- Axle for the lower sprocket of a chain lift; it also tensions the chain.
- Datum: the pin's middle. It lies level across a steel channel mast, 140 mm wide outside, in upright slots 20.4 mm wide. Fixed plates stand 0.9 mm outside the mast on both sides.
- The sprocket's bearing has a 20 mm bore, is 14 mm wide and sits in the middle, between two set collars.
- Two upright M8 screws, 50 mm each side of the middle, pull the pin down from below. Their ends may stand out above it, and the pin has 16 mm of travel.
- Worst load: the lift drives down on to an obstacle with 1,290 N in each run of chain, or 2,580 N on the sprocket.
- Sixty a year.

The screws carry this pin at 100 mm centres and the sprocket loads it in the middle. Half of 2,580 N over 46.5 mm makes 60 N m. On a plain 20 mm bar that is 76 MPa, well within C45.

So the pin keeps one diameter throughout, ground for the bearing, which then slides on from either end with its collars. The slots guide the same surface.

Two M8 threads go right across the pin, 50 mm from the middle. They are through holes, so the screws can run on upward as the chain stretches. They weaken the pin only where its bending is almost nil.

At 139 mm long it stays 0.5 mm inside the mast's outer faces, so it can't rub on the plates beside them. Both ends have a 0.5 mm chamfer.

CAD program (FreeCAD, mm):

```python
"""Idler pin, drawn on end about its middle: its length runs along z, and the upright screws run along y."""

import FreeCAD as App
import Part
from FreeCAD import Vector

Y = Vector(0, 1, 0)
LEFT, RIGHT = -1, 1
SIDES = (LEFT, RIGHT)
LEAD_IN = 0.5
MAST_Y = 70
SHAFT_D = 20
TAKE_UP_Y = 50

length = 2 * MAST_Y - 1
pin = Part.makeCylinder(SHAFT_D / 2, length, Vector(0, 0, -length / 2))
pin = pin.makeChamfer(LEAD_IN, [e for e in pin.Edges if isinstance(e.Curve, Part.Circle)])
holes = [Part.makeCylinder(8 / 2, 2 * SHAFT_D, Vector(0, -SHAFT_D, s * TAKE_UP_Y), Y) for s in SIDES]
pin = pin.cut(holes)

result = pin
Part.show(result)
```
